A gear reducer has to swing a connecting rod through 167 degrees to raise a 1,000 kg load, and this part joins the two.

Datum is the reducer's output face, 98 mm across. It has a 20 mm spigot, 6 mm high, and M8 threads, 17 mm deep, on a 70 mm circle at every 45 degrees except where your rod pivot stands. The rod's bronze bush has a 30 mm bore and a 46 mm flange. It runs from 25.25 to 45.25 mm off the datum, 33.5 mm from the reducer's axis. Its flange is 4 mm thick and faces the reducer, its bore is chamfered 0.4 mm at that end, and the rod behind the flange is 15.5 mm thick. A 34 mm washer with an M10 screw keeps the rod on.

The rod pushes with up to 10.3 kN, and the torque reaches 370 N m. The bush is self-lubricating and wants a hard, smooth partner. 1,500 a year.

The rod's force acts beside the disc, so the pin's root matters most. A pressed-in pin would need a deep seat just where the screws are. I make disc and pin in one piece of C45, turned and milled, with the pin hardened and ground for the bush.

The disc is 98 mm across and 25 mm thick, which puts the rod in its plane. The pin is 30 mm, less 0.04 mm of play, and 20.5 mm long. The rod's middle lies 12 mm from the disc, so the pin's root, with its threaded hole, sees 10.3 kN x 12 mm over about 2,610 mm3, or 47 MPa. That root has a radius of 0.4 mm, because a wheel can't grind a sharp corner and hardening can start a crack in it. The chamfer in the bush's bore clears the radius, even with the bush against the disc.

Seven M8 screws hold the disc, as the eighth would lie under the pin. Their counterbores are 9 mm deep, because the bush's flange sweeps over the nearest heads. An M10 thread, 20 mm deep, in the pin's end takes the washer's screw.

The model, in OpenSCAD:

```openscad
/*
Crank.

Disc and pin are one piece. While it lifts the rod pushes with up to 9.4 kN, or 10.3 kN with a
friction of 0.12 in all bushes: 670 N m on the reducer's bearing and 370 N m of torque.
With the load up the rod pushes with 7.2 kN, so the reducer's bearing, which is rated for 11.5 kN
radial, takes a jolt of 1.6 g. At the crank's dead centres the load is less than 1 mm beyond its
stroke, so it can't overrun.
*/

$fn = 192;
eps = 0.01;

BUSH_30 = [30, 38, 46, 20, 4];
CRANK_THROW = 33.5;
CRANK_D = 98;
CRANK_T = 25;
CRANK_PILOT = 20;
CRANK_PCD = 70;
CRANK_PIN_D = BUSH_30[0];
CRANK_PIN_LENGTH = BUSH_30[3] + 0.5;
CRANK_PIN_ROOT_R = 0.4; // for grinding and hardening; the chamfer in the bush's bore clears it
CRANK_SCREWS = [45 : 45 : 315];

PITCH = 1.5;     // M10
TAP_DRILL = 8.5; // M10
CLEAR = 9;       // M8
LEAD_IN = 0.5;
PLAY = 0.04; // off a shaft that runs or slips in its bore

r = CRANK_D / 2;
hole = CRANK_PILOT / 2;
pin = (CRANK_PIN_D - PLAY) / 2;
top = CRANK_T + CRANK_PIN_LENGTH;

// How deep the tap drill's full diameter goes under a blind thread.
function drill_depth(depth) = depth + 3 * PITCH;

// A blind thread from z = 0 down, and the core hole under it.
module tapped(size, depth) {
    core = TAP_DRILL / 2;
    floor_z = -drill_depth(depth);
    rotate_extrude()
        polygon([
            [0, 1], [size / 2, 1], [size / 2, -depth], [core, -depth],
            [core, floor_z], [0, floor_z - core / tan(70)]
        ]);
}

module disc() {
    rotate_extrude()
        polygon([
            [hole + LEAD_IN, 0], [r - LEAD_IN, 0], [r, LEAD_IN],
            [r, CRANK_T], [hole, CRANK_T], [hole, LEAD_IN]
        ]);
}

module screw_hole() {
    translate([0, 0, -eps])
        cylinder(d = CLEAR, h = CRANK_T + 2 * eps);
    translate([0, 0, CRANK_T - 9])
        cylinder(r = 7, h = 9 + eps);
}

// The crank pin with its root fillet, sunk 1 mm into the disc.
module crank_pin() {
    rotate_extrude()
        polygon(concat(
            [[0, CRANK_T - 1], [pin + CRANK_PIN_ROOT_R, CRANK_T - 1]],
            [for (a = [270 : -7.5 : 180])
                [pin + CRANK_PIN_ROOT_R * (1 + cos(a)),
                 CRANK_T + CRANK_PIN_ROOT_R * (1 + sin(a))]],
            [[pin, top - LEAD_IN], [pin - LEAD_IN, top], [0, top]]
        ));
}

module crank() {
    difference() {
        union() {
            disc();
            translate([CRANK_THROW, 0, 0])
                crank_pin();
        }
        for (angle = CRANK_SCREWS)
            rotate([0, 0, angle])
                translate([CRANK_PCD / 2, 0, 0])
                    screw_hole();
        translate([CRANK_THROW, 0, top])
            tapped(10, 20);
    }
}

crank();
```
